- Axle of a planet gear, and the inner raceway of its needle cage.
- Datum z = 0: rear face of the carrier. The pin goes in from here, by hand and then by press.
- Rear cheek: 14 mm bore to z = 8.4.
- Opening: z = 8.4 to 28.6, with a 14 x 18 x 17 needle cage between washers of 14.3 mm bore.
- Front cheek: 13.975 mm bore to z = 35.7, then 13.75 mm to a stop at z = 36.2.
- A spacer 49 mm across lies on the rear face, centred on the carrier; the pin sits 30 mm from that centre and must not touch it.
- Load: 840 N rated, 2,530 N at an emergency stop, spread over the cage.
- Raceway over 60 HRC, in grease.
- Quantity: 1,200 a year.

Needles run straight on the pin, so it is bearing steel 100Cr6, turned, hardened right through and ground. A plain 14 mm cylinder suits all three zones: it slides through the rear cheek, carries the needles, and is 0.025 mm tight in the front cheek. The raceway therefore never passes through a tight bore.

At 36 mm long, it meets its stop with the rear end 0.2 mm below the carrier's face, clear of the spacer. Both ends taper to 13.4 mm over 1 mm. That leads the pin into the tight bore and clears the 13.75 mm drilled end.

Bending is mild. Even with the whole 2,530 N at the middle of the 20.2 mm opening, the moment is 12.8 Nm and the stress 47 MPa. The diameter is set by the needle cage, not by strength.

CAD program (build123d, mm):

```python
"""Planet pin. Its rear end is at z = 0 here, which is z = 0.2 from the carrier's rear face."""

from build123d import *

LEAD_IN = 1
PIN_D = 14
PIN_L = 36
PIN_END_D = 13.4
STANDING = (Align.CENTER, Align.CENTER, Align.MIN)


def boss(d, start, end, mode=Mode.ADD):
    with Locations((0, 0, start)):
        Cylinder(d / 2, end - start, align=STANDING, mode=mode)


def cone(start_d, end_d, start, length, mode=Mode.SUBTRACT):
    with Locations((0, 0, start)):
        Cone(start_d / 2, end_d / 2, length, align=STANDING, mode=mode)


with BuildPart() as pin:
    boss(PIN_D, LEAD_IN, PIN_L - LEAD_IN)
    cone(PIN_END_D, PIN_D, 0, LEAD_IN, Mode.ADD)
    cone(PIN_D, PIN_END_D, PIN_L - LEAD_IN, LEAD_IN, Mode.ADD)

result = pin.part
```
